This is the upper cover of a mobile robot's base, seen by everyone and wiped with disinfectant daily. We build 200 a year and can't pay for a large mould.

Heights are from the floor, x and y from the base's centre, +x forward.
- Four posts at (−240, ±190) and (270, ±190) have shoulders at 349, Ø32. Their Ø24 necks go on to 352.5, where a cabinet stands on them. None of its weight may reach the cover.
- Inside, walls reach x = ±372, y = ±222 and 335 high. Scanners at two corners reach x = 430, y = 280 and 319 high. They look out below 225, which must stay open.
- A camera's face is at x = 436.5. Its three lenses are at y = −30, 0 and 30, 292.5 high.
- Cables and a hand pass up to the cabinet through 80 × 110 mm at (175, −20).

Stay within 950 × 620 mm.

At 200 a year a cover this size is a job for thermoforming: one sheet of ABS drawn over a simple tool, then routed.

The form has to come off that tool, so the walls lean in by 2°, the upright corners have a 55 mm radius and the top edge 12 mm. It measures 890 × 580 mm at its lower edge, which is 240 high and leaves the scanners' view free.

The sheet is 3 mm. It rests on the post shoulders at 349, so its top is at 352, half a millimetre under the cabinet. The cabinet thus keeps it from lifting off without loading it, and it needs no screws. The post holes are 25 mm for the 24 mm necks.

The router also cuts the 80 × 110 mm hatch and three 14 mm lens holes. The outer face is about 7 mm ahead of the camera, so each hole leaves some 46° of view to either side.

The part in build123d (millimetres):

```python
"""Upper shell."""

import math
from build123d import *

BASE_L, BASE_W, BASE_H, BASE_R = 890, 580, 352, 55
SHELL_Z, SHELL_EDGE, COVER_T, COVER_DRAFT = 240, 12, 3, 2
POST_NECK = 24
POSTS = [(x, y) for x in (-240, 270) for y in (-190, 190)]
HATCH, HATCH_AT = (80, 110), (175, -20)  # the cables' way up into the cabinet
CAMERA = (25, 90, 25)
CAMERA_Z = 280
LENSES = (-30, 0, 30)
LENS_D = 14
DOWN = (Align.CENTER, Align.CENTER, Align.MAX)
CUT = Mode.SUBTRACT
FLIP = Rot(180, 0, 0)
HOME = Location()


def facing(point, normal, x_dir=None):
    """A place on a face: its z points out of the material."""
    return Location(Plane(point, x_dir=x_dir, z_dir=normal))


def level(points, z, down=False):
    return [Pos(x, y, z) * (FLIP if down else HOME) for x, y in points]


def rounded(length, width, radius, x=0.0, y=0.0, plane=Plane.XY):
    with BuildSketch(plane) as sketch:
        with Locations((x, y)):
            RectangleRounded(length, width, radius)
    return sketch.sketch


def drill(places, d, depth):
    with Locations(*places):
        Cylinder(d / 2, depth, align=DOWN, mode=CUT)


def make_cover_form(low, high, edge, inset=0.0, trim=0.0):
    """The base's outline between two heights, drafted and rounded on top; with inset, the tool that a cover is formed over."""
    with BuildPart() as form:
        less = inset - trim * math.tan(math.radians(COVER_DRAFT))
        extrude(rounded(BASE_L - 2 * less, BASE_W - 2 * less, BASE_R - less, plane=Plane.XY.offset(low - trim)), high - low - inset + trim, taper=COVER_DRAFT)
        fillet(form.faces().sort_by(Axis.Z)[-1].edges(), edge - inset)
    return form.part


def lens_holes():
    return [facing((BASE_L / 2, y, CAMERA_Z + CAMERA[2] / 2), (1, 0, 0)) for y in LENSES]


with BuildPart() as shell:
    add(make_cover_form(SHELL_Z, BASE_H, SHELL_EDGE))
    add(make_cover_form(SHELL_Z, BASE_H, SHELL_EDGE, COVER_T), mode=CUT)
    drill(level(POSTS, BASE_H), POST_NECK + 1, COVER_T)
    extrude(rounded(*HATCH, 12, *HATCH_AT, Plane.XY.offset(BASE_H)), -COVER_T, mode=CUT)
    drill(lens_holes(), LENS_D, 3 * COVER_T)

result = shell.part
```
